A drone's arm folds sideways, and one piece turned by a gloved hand has to lock it straight and free of play. Measure along the arm from the fold's face.

When straight, the two plastic halves form one round body. A right-hand trapezoidal thread runs on it from 13.5 to 28.5 mm: lead 5, 48.6 mm at the root and 51.6 at the crest, crests 1.3 wide, flanks 30 degrees. From 37 mm a cone of 7 degrees to the axis starts at 48.6 mm across; one half ends at 46 mm. The other is only 47.6 mm across between its threads, so it joins the cone at 41 mm; it goes on down to 45 mm across and ends at 68. Then comes the 40 mm arm tube. The hinge's lugs reach out to 8 mm, and a hose passes 34 mm from the axis.

The locked joint carries 58 N m of bending in flight. To unlock, the piece moves 65 mm outward and stays on the tube. Mud and spray are normal. Needed: 8,000 a year.

The lock must pull two halves together, not just surround them. So the sleeve carries a 7 degree cone to match theirs: screwing it inward wedges the halves against each other and takes out the play. It reaches from 10 to 75 mm and overlaps the shorter half by 36 mm, which turns 58 N m into at least 1.6 kN at each end of that overlap.

It is moulded in PA6-GF30, strong and easy on the hands. The cone comes from a plain core. The thread is cut on the lathe afterwards, which saves an unscrewing core and sets the fit: 0.3 mm of play on the radius, so that dirt does not jam it and the cone alone locates. Both thread ends are chamfered, so it starts cleanly. The thinnest wall, between the ribs where the thread runs out, is 1.9 mm.

Twenty-four ribs give a wet glove its grip, 59 mm across and clear of the hose. At the outer end the bore narrows to 41 mm and guides the sleeve along the tube.

CAD program (CadQuery, mm):

```python
"""Lock sleeve."""

import math
import cadquery as cq

CORE_DRAFT = 0.7
TUBE_D = 40
SHELL_R = 24.3
TIP_SHELL_R = 23.8
TONGUE_END = 46
LOCK_PITCH, LOCK_TURNS, LOCK_FROM = 5, 3, 13.5  # one right-hand helix, moulded half on the tongue and half on the tip
LOCK_HEIGHT = 1.5
LOCK_FLANK = 30
LOCK_PLAY, LOCK_GROOVE, LOCK_LAG, LOCK_RELIEF = 0.3, 1.4, 0.15, 7.5  # the sleeve's groove: play on the radius, width of its floor, shift toward the slack flank, run-out
LOCK_CHAMFER = LOCK_HEIGHT + 0.05  # at both ends of the sleeve's thread, so that it runs out blunt
SEAT_FROM, SEAT_ANGLE, SEAT_GAP = 37, 7, 0.02  # the sleeve tightens on a cone over both halves, and so presses the tongue onto the tip
TIP_LENGTH = 68
TIP_NOSE_D = 45
SLEEVE_FROM, SLEEVE_TO, SLEEVE_D, SLEEVE_RIBS, SLEEVE_SHOULDER = 10, 75, 57, 24, TIP_LENGTH + 2


def tan(degrees):
    return math.tan(math.radians(degrees))


def turned(profile):
    """A solid of revolution from (radius, place along the axis) corners."""
    return cq.Workplane("XY").polyline([(s, r) for r, s in profile]).close().revolve(360, (0, 0), (1, 0))


def seat_r(x):
    return SHELL_R - (x - SEAT_FROM) * tan(SEAT_ANGLE)


def lock_helix(top_r, top_width, start, half_turns):
    """Half turns of a trapezoid round x, from the underside at start; the even ones lie on the +y side."""
    foot_r = TIP_SHELL_R - 0.3
    foot_width = top_width + 2 * (top_r - foot_r) * tan(LOCK_FLANK)
    path = cq.Wire.makeHelix(LOCK_PITCH, LOCK_PITCH / 2, SHELL_R)
    half_turn = (
        cq.Workplane("XZ")
        .polyline([(foot_r, -foot_width / 2), (top_r, -top_width / 2), (top_r, top_width / 2), (foot_r, foot_width / 2)])
        .close()
        .sweep(path, isFrenet=True)
    )
    return [
        half_turn.rotate((0, 0, 0), (0, 0, 1), 180 * k)
        .translate((0, 0, start + k * LOCK_PITCH / 2))
        .rotate((0, 0, 0), (0, 1, 0), 90)
        for k in range(half_turns)
    ]


def make_sleeve():
    r, nose, floor = SLEEVE_D / 2, TIP_NOSE_D / 2 + 0.25, SHELL_R + LOCK_HEIGHT + LOCK_PLAY
    bore, clear, relief = SHELL_R + LOCK_PLAY, SHELL_R + LOCK_PLAY + LOCK_CHAMFER, SEAT_FROM - LOCK_RELIEF
    sleeve = turned([
        (SHELL_R + LOCK_PLAY - 0.02, SLEEVE_FROM), (r, SLEEVE_FROM), (r - 0.6, 49), (r - 3, 63), (r - 3.2, SLEEVE_TO - 1.5), (r - 4.5, SLEEVE_TO),
        (TUBE_D / 2 + 0.5, SLEEVE_TO), (TUBE_D / 2 + 0.65, SLEEVE_SHOULDER), (nose, SLEEVE_SHOULDER),
        *((seat_r(x) + SEAT_GAP, x) for x in (TONGUE_END + 1, SEAT_FROM)),
    ])
    grip = (
        cq.Workplane("YZ", origin=(SLEEVE_FROM, 0, 0))
        .center(r - 0.55, 0)
        .rect(2.9, 4.4)
        .extrude(47 - SLEEVE_FROM, taper=CORE_DRAFT)
    )
    for k in range(SLEEVE_RIBS):
        sleeve = sleeve.union(grip.rotate((0, 0, 0), (1, 0, 0), 360 * k / SLEEVE_RIBS))
    sleeve = sleeve.cut(turned([
        (0, SLEEVE_FROM), (clear, SLEEVE_FROM), (bore, SLEEVE_FROM + LOCK_CHAMFER), (bore, relief - LOCK_CHAMFER),
        (clear, relief), (clear, SEAT_FROM), (0, SEAT_FROM),
    ]))
    for groove in lock_helix(floor, LOCK_GROOVE, LOCK_FROM + LOCK_LAG - LOCK_PITCH, 2 * LOCK_TURNS + 4):
        sleeve = sleeve.cut(groove)
    return sleeve


result = make_sleeve()
```
